Inside each soft leg of a walking toy cat, a stiff part carries the paw and must click round unharmed when a child forces the leg; one design should serve left, right, front and hind, 400,000 a year. It plugs into a coupler on the leg's axis: outward from the toy's middle plane, a 13.4 mm socket runs from its floor at 29.4 mm to its mouth at 41.4 mm, the rim round the mouth is 17 mm across with three evenly spaced V notches 1.6 mm deep, 0.8 mm wide at the floor and 55 degrees steep, one of them pointing straight away from the paw, and a 5.6 mm post in the middle ends at 47 mm under a 9 mm washer. A spring 8.4 mm across gives 33 N at a length of 15.2 mm and 40 N at 13.6 mm. The paw's inside ends 84 mm below the axis and spans 20 to 59 mm from the middle plane, and a sideways pull of 70 N may act 75 mm down.

The sideways pull sets the section and the click sets the top. ABS is stiff enough and moulds cheaply in this number.

- **Click:** three teeth on the back face fit the notches. With a friction of 0.2 they start to climb at 33 N x tan(55 + 11 degrees) x 7.4 mm, about 0.55 N m. Lifted by 1.6 mm they press with 40 N, so they let go at about 0.66 N m.
- **Spigot:** 13.2 mm across and 11.7 long. It is hollow, and the spring stands in a 9.5 mm well inside it. A wider bore above leaves room round the washer, so the socket alone takes a sideways push.
- **Shank:** 10 mm deep, tapering from 17.4 to 12 mm wide, with 2.2 mm walls, a rib down the middle and three across. Just below the hub, 70 N x 68 mm on 136 mm³ gives 35 MPa. ABS bears about 40, so this needs a test.
- **Foot:** a hollow stub reaches 10 mm inward, to support the paw nearer its middle.

The shape is symmetrical about its length, so it fits both sides.

CAD program (CadQuery, mm):

```python
"""Leg core. One ribbed core serves all four legs."""

import math
import cadquery as cq


def sin(degrees):
    return math.sin(math.radians(degrees))


def cos(degrees):
    return math.cos(math.radians(degrees))


def toward(point, length, degrees):
    """The point that lies a length from another, at an angle."""
    return point[0] + length * cos(degrees), point[1] + length * sin(degrees)


def bearing(a, b):
    return math.degrees(math.atan2(b[1] - a[1], b[0] - a[0]))


DRAFT = 0.6
LEAD = 0.3  # chamfers that lead pins and spigots in
PLAY = 0.2  # of moulded pieces that run in or on each other
WALL = 1.8
JOURNAL = 17
JOURNAL_END = 41.4
LEG_SOCKET = (13.4, 27.4, 29.4)  # across, and its floor: from, to
LEG_WELL = (9.5, 31.8)  # in the core, for the spring: across, floor
LEG_POST_ROOM = (6.4, 11.4, 44.5)  # bore round the post, bore round the washer, its floor: the socket alone takes a sideways push on the paw
LEG_DETENT = (1.6, 55, 0.8)  # depth, slope of the flanks, width of the tip
LEG_TEETH = 3
CORE_Z = (41.5, 51.5)  # leg core
CORE_WALL = 2.2
CORE_TOP = 17.4
CORE_RIBS = (-22, -39, -56)
FOOT = (12, 75.5)  # across, middle below the pivot
FOOT_INWARD = 10


def post(at, d, z0, z1, draft=DRAFT, hole=False, lead=0.0):
    """A round boss or hole, d across at z0, that narrows toward z1. lead: a chamfer at the boss's tip, or at the hole's mouth."""
    height = abs(z1 - z0)
    way = 1 if z1 > z0 else -1
    radius = lambda h: d / 2 - h * math.tan(math.radians(draft))
    flank = [(radius(0), 0), (radius(height), height)]
    if lead and not hole:
        flank[1:] = [(radius(height - lead), height - lead), (radius(height) - lead, height)]
    elif lead:
        flank[:1] = [(radius(0) + lead, 0), (radius(lead), lead)]
    profile = [(r, z0 + way * h) for r, h in [(0, 0), *flank, (0, height)]]
    return (
        cq.Workplane("XZ")
        .polyline(profile)
        .close()
        .revolve(360, (0, 0), (0, 1))
        .translate((*at, 0))
    )


def lobes(a, ra, b, rb):
    """Two circles and the straight flanks that join them."""
    way = bearing(a, b)
    flank = math.degrees(math.acos((ra - rb) / math.dist(a, b)))
    rear = toward(a, ra, way + flank), toward(a, -ra, way), toward(a, ra, way - flank)
    front = toward(b, rb, way - flank), toward(b, rb, way), toward(b, rb, way + flank)
    return (
        cq.Sketch()
        .arc(*rear)
        .segment(rear[2], front[0])
        .arc(*front)
        .segment(front[2], rear[0])
        .assemble()
    )


O = (0, 0)


def detents(sizes, z, count, inner, outer, angle=0):
    """V teeth that point down from the face at z."""
    depth, slope, tip = sizes
    half = lambda h: tip / 2 + h * cos(slope) / sin(slope)
    top = half(depth + PLAY)
    tooth = (
        cq.Workplane("YZ", origin=(inner, 0, 0))
        .polyline([(-top, z + PLAY), (top, z + PLAY), (half(0), z - depth), (-half(0), z - depth)])
        .close()
        .extrude(outer - inner)
    )
    return [tooth.rotate((0, 0, 0), (0, 0, 1), angle + 360 * k / count) for k in range(count)]


def shank_outline(inset=0.0):
    return lobes(O, CORE_TOP / 2 - inset, (0, -FOOT[1]), FOOT[0] / 2 - inset)


(back, front), (well, floor), spigot = CORE_Z, LEG_WELL, LEG_SOCKET[0] - PLAY
pocket_top = -well / 2 - 3
pockets = (
    shank_outline(CORE_WALL)
    .push([(0, (CORE_TOP + pocket_top) / 2)])
    .rect(2 * CORE_TOP, CORE_TOP - pocket_top, mode="s")
    .reset()
    .push([(0, CORE_RIBS[-1] / 2)])
    .rect(CORE_WALL, -CORE_RIBS[-1], mode="s")
    .reset()
    .push([(0, y) for y in CORE_RIBS])
    .rect(2 * CORE_TOP, 1.4, mode="s")
    .reset()
    .vertices(cq.selectors.BoxSelector((-CORE_TOP, CORE_RIBS[-1] - 1, -1), (CORE_TOP, -1, 1)))
    .fillet(0.6)
    .reset()
)

part = cq.Workplane(origin=(0, 0, back)).placeSketch(shank_outline()).extrude(front - back, taper=DRAFT)
part = part.cut(
    cq.Workplane(origin=(0, 0, front)).placeSketch(pockets).extrude(back + CORE_WALL - front, taper=DRAFT)
)
part = part.union(post(O, spigot, back, floor - 2, lead=LEAD))
for tooth in detents(LEG_DETENT, JOURNAL_END, LEG_TEETH, spigot / 2 - 1, JOURNAL / 2 - LEAD, 90):
    part = part.union(tooth)
part = (
    part.cut(post(O, well, front, floor, hole=True))
    .cut(post(O, LEG_POST_ROOM[1], front, LEG_POST_ROOM[2], hole=True, lead=LEAD))
    .cut(post(O, LEG_POST_ROOM[0], floor - 2, floor, 0, hole=True, lead=LEAD))
    .union(post((0, -FOOT[1]), FOOT[0] - 0.4, back, back - FOOT_INWARD))
    .cut(post((0, -FOOT[1]), FOOT[0] - 2 * WALL, back - FOOT_INWARD, back, hole=True))
)

result = part
```
